We need the nose of a toy mouse, with three whiskers on each side. A cat will bite it, and it must stay on under a forward pull of 70 N. The whiskers must be harmless to an eye and spring back when bent.

Take the snout's tip as x = 0, with x running back into the body, and the joint between upper and lower body as z = 0. A passage through the snout, 4.52 wide at top and bottom and 3.72 high, is centred on the joint; each body half forms half of it. The passage ends at x = 5 in a flat wall facing rearwards. Behind that wall about 6 mm is free before a screw tower. The body halves close over the nose from above and below, so it can be laid in first. The snout widens to about 15 mm across at x = 3.

Quantity: 200,000 a year.

A soft nose with thin whiskers that spring back points to TPU, moulded in one piece so that no whisker can work loose.

The body closes round the nose, so I hold it by shape. A 4.4 x 3.6 mm peg runs through the passage to a flange of 7.8 x 6.6 mm, 2 mm thick, behind the wall. At 70 N the peg sees 70 / 15.6 = 4.5 MPa. The flange overlaps the hole by at least 1.4 mm all round. The oblong peg cannot turn, which keeps the whiskers level.

In front, a 7.4 mm bead sits on an 8.6 mm collar that covers the hole. The whiskers lie in one curved sheet 0.8 to 1 mm thick and taper from 2.3 to about 1 mm in height. The mould opens fore and aft with its parting along that sheet. The peg is undercut between collar and flange, so two slides close round it.

CAD program (CadQuery, mm):

```python
"""Nose. The snout's tip lies at x = 4, and the joint between upper and lower body at z = 17."""

import cadquery as cq

SEAM = 17
SNOUT_X = 4
NOSE_D, NOSE_Z, NOSE_COLLAR_D, NOSE_COLLAR_T = 7.4, 15.6, 8.6, 0.8
NOSE_PEG, NOSE_PEG_L, NOSE_FLANGE = (4.4, 3.6), 5, (7.8, 6.6)  # the flange lies behind a wall in both upper and lower body
WHISKER_T, WHISKER_SWEEP = 0.9, [(3.1, 0), (4.5, 6), (7.8, 11.6), (14.6, 18)]  # front face in plan
WHISKERS = [[(2.5, 17.6), (9, 19.6), (17.4, 26.5)], [(2.5, 15.7), (9, 16.6), (15.6, 20.5)], [(2.5, 13.9), (9, 13.2), (15.6, 12.4)]]  # y, z
FLANGE_T, TRIM_PLAY = 2, 0.06  # the flange's thickness, and how far it stands off the wall

NOSE_SEAT = SNOUT_X + NOSE_PEG_L


def oblong(width, height):
    """The outline of a stem with rounded corners."""
    return cq.Sketch().rect(width, height).vertices().fillet(0.5)


def band(one, other):
    """The area between two splines, closed by a straight line at each end."""
    return (
        cq.Sketch()
        .spline(one)
        .segment(one[-1], other[-1])
        .spline(other)
        .segment(other[0], one[0])
        .assemble()
    )


def whisker_sheet(behind):
    """The curved sheet in which the whiskers lie."""
    front = [(x, -y) for x, y in WHISKER_SWEEP[:0:-1]] + WHISKER_SWEEP
    back = [(x + behind, y * (1 - behind / 24)) for x, y in front]
    return cq.Workplane("XY").placeSketch(band(front, back)).extrude(2 * SEAM)


whiskers = cq.Workplane("YZ")
for line in ([(side * y, z) for y, z in whisker] for whisker in WHISKERS for side in (1, -1)):
    upper, lower = ([(y, z + way * w) for (y, z), w in zip(line, (1.15, 0.64, 0.48))] for way in (1, -1))
    whiskers = whiskers.add(cq.Workplane("YZ").placeSketch(band(upper, lower)).extrude(20))
whiskers = whiskers.combine().intersect(whisker_sheet(WHISKER_T * 0.9))

# the bead on its collar
front = cq.Plane(origin=(SNOUT_X - 0.05, 0, NOSE_Z), xDir=(0, 0, 1), normal=(-1, 0, 0))
collar = cq.Workplane(front).circle(NOSE_COLLAR_D / 2).extrude(NOSE_COLLAR_T, taper=6)
bead = cq.Workplane(front).workplane(offset=0.2).sphere(NOSE_D / 2, angle1=0)

# peg and flange
seat = (NOSE_SEAT + TRIM_PLAY, 0, SEAM)
peg = cq.Workplane("YZ", origin=seat).placeSketch(oblong(*NOSE_PEG)).extrude(-NOSE_PEG_L - 0.5)
flange = (
    cq.Workplane("YZ", origin=seat)
    .placeSketch(
        oblong(*NOSE_FLANGE),
        oblong(*(a - 2 * 0.2 for a in NOSE_FLANGE)).moved(cq.Location(cq.Vector(0, 0, FLANGE_T))),
    )
    .loft(ruled=True)
)

result = whiskers.union(collar).union(bead).union(peg).union(flange)
```
